- Runs on a fixed 2.5 mm pin in a servo and passes the first wheel's torque to the second wheel.
- Heights are from the thrust boss under it.
- First wheel: a 1.1 mm thick disc on the same axis, from 0 to 1.1, which must be fixed to this pinion.
- Second wheel: 47 teeth, module 0.3, pressure angle 25 degrees, shift −0.8, on 9 mm centres, teeth from 1.3 to 2.9.
- Directly above, at 3.1, sits another gear on the same pin, turning more slowly; the two rest on each other.
- Torque up to 0.19 N m, at most 2,850 rpm, both directions, greased.
- Yearly need: 1,500.

The centres allow 60 teeth of module 0.3, so this pinion has 13. A shift of +0.8 matches the wheel's −0.8 and thickens the root. The root circle is then 3.63 mm, which leaves 0.55 mm of steel round the 2.52 mm bore. The bore has 0.02 mm of play on the pin for grease.

The tooth force is 0.19 / 0.00195 = 97 N. The full teeth are 2.0 mm long and overlap the second wheel by 0.2 mm at each end. Their tips are shortened to 0.8 module, which leaves a land.

To hold the first wheel, the same teeth continue for another 1.1 mm, turned down to 4.4 mm. They key into a matching hole, and the step is the wheel's shoulder. One hobbing pass cuts everything, with no run-out gap.

The steel is 16MnCr5, case-hardened and ground. The bore is lapped afterwards, to correct what hardening moves.

CAD program (CadQuery, mm):

```python
"""First pinion, drawn upside down: z = 0 is its upper end, 3.1 above the thrust boss, and z = 3.1 is the first wheel's end, which rests on the boss."""

import math
import cadquery as cq


class Gear:
    def __init__(self, module, teeth, shift, addendum=1, thinning=0.01, angle=25):  # the pinions are topped, to leave a land
        self.module = module
        self.teeth = teeth
        self.shift = shift
        self.addendum = addendum
        self.thinning = thinning
        self.angle = angle


FIRST_PINION = Gear(0.3, 13, 0.8, 0.8)
FIRST_FACE = 1.1
FIRST_STUB = 4.4
TOOTH_CHAMFER = 0.1
BORE_CHAMFER = 0.1
FIRST_Z = 22.6
THIRD_Z = 25.7
LONG_PIN_D = 2.5
PIN_PLAY = 0.02
LONG_BORE = LONG_PIN_D + PIN_PLAY


def polar(radius, degrees):
    return radius * math.cos(math.radians(degrees)), radius * math.sin(math.radians(degrees))


def tip_d(gear):
    return gear.module * (gear.teeth + 2 * gear.addendum + 2 * gear.shift)


def root_d(gear):
    return gear.module * (gear.teeth - 2.5 + 2 * gear.shift)


def flank(gear, root, tip):
    """One flank of the tooth on +X, as (radius, degrees) from root to tip: an involute."""
    angle, pitch_r = math.radians(gear.angle), gear.module * gear.teeth / 2
    base_r = pitch_r * math.cos(angle)
    thickness = gear.module * (math.pi / 2 + 2 * gear.shift * math.tan(angle)) - gear.thinning
    at_base = thickness / (2 * pitch_r) + math.tan(angle) - angle
    first, last = (math.sqrt((d / 2 / base_r) ** 2 - 1) for d in (root, tip))
    rolls = [math.sqrt(first**2 + (last**2 - first**2) * k / 4) for k in range(5)]
    return [(base_r * math.hypot(1, t), math.degrees(at_base - t + math.atan(t))) for t in rolls]


def toothed(gear, tip):
    """The outline of a spur gear, with a tooth on +X."""
    points, pitch = flank(gear, root_d(gear), tip), 360 / gear.teeth
    (root_r, root_a), (tip_r, _) = points[0], points[-1]
    outline = cq.Workplane("XY").moveTo(*polar(root_r, -root_a))
    for k in range(gear.teeth):
        rising = [polar(r, k * pitch - a) for r, a in points]
        falling = [polar(r, k * pitch + a) for r, a in reversed(points)]
        outline = (
            outline.spline(rising[1:], includeCurrent=True)
            .threePointArc(polar(tip_r, k * pitch), falling[0])
            .spline(falling[1:], includeCurrent=True)
            .threePointArc(polar(root_r, (k + 0.5) * pitch), polar(root_r, (k + 1) * pitch - root_a))
        )
    return outline.close()


gear = FIRST_PINION
face = THIRD_Z - FIRST_Z - FIRST_FACE
bore = LONG_BORE
stub_d = FIRST_STUB
stub = FIRST_FACE
length = face + stub

# the turned blank, bored and chamfered
blank = (
    cq.Workplane("XZ")
    .polyline(
        [
            (bore / 2 + BORE_CHAMFER, 0),
            (tip_d(gear) / 2 - TOOTH_CHAMFER, 0),
            (tip_d(gear) / 2, TOOTH_CHAMFER),
            (tip_d(gear) / 2, face),
            (stub_d / 2, face),
            (stub_d / 2, length - TOOTH_CHAMFER),
            (stub_d / 2 - TOOTH_CHAMFER, length),
            (bore / 2 + BORE_CHAMFER, length),
            (bore / 2, length - BORE_CHAMFER),
            (bore / 2, BORE_CHAMFER),
        ]
    )
    .close()
    .revolve(360, (0, 0, 0), (0, 1, 0))
)

teeth = toothed(gear, tip_d(gear) + 2 * TOOTH_CHAMFER * gear.module).extrude(length)

result = blank.intersect(teeth)
```
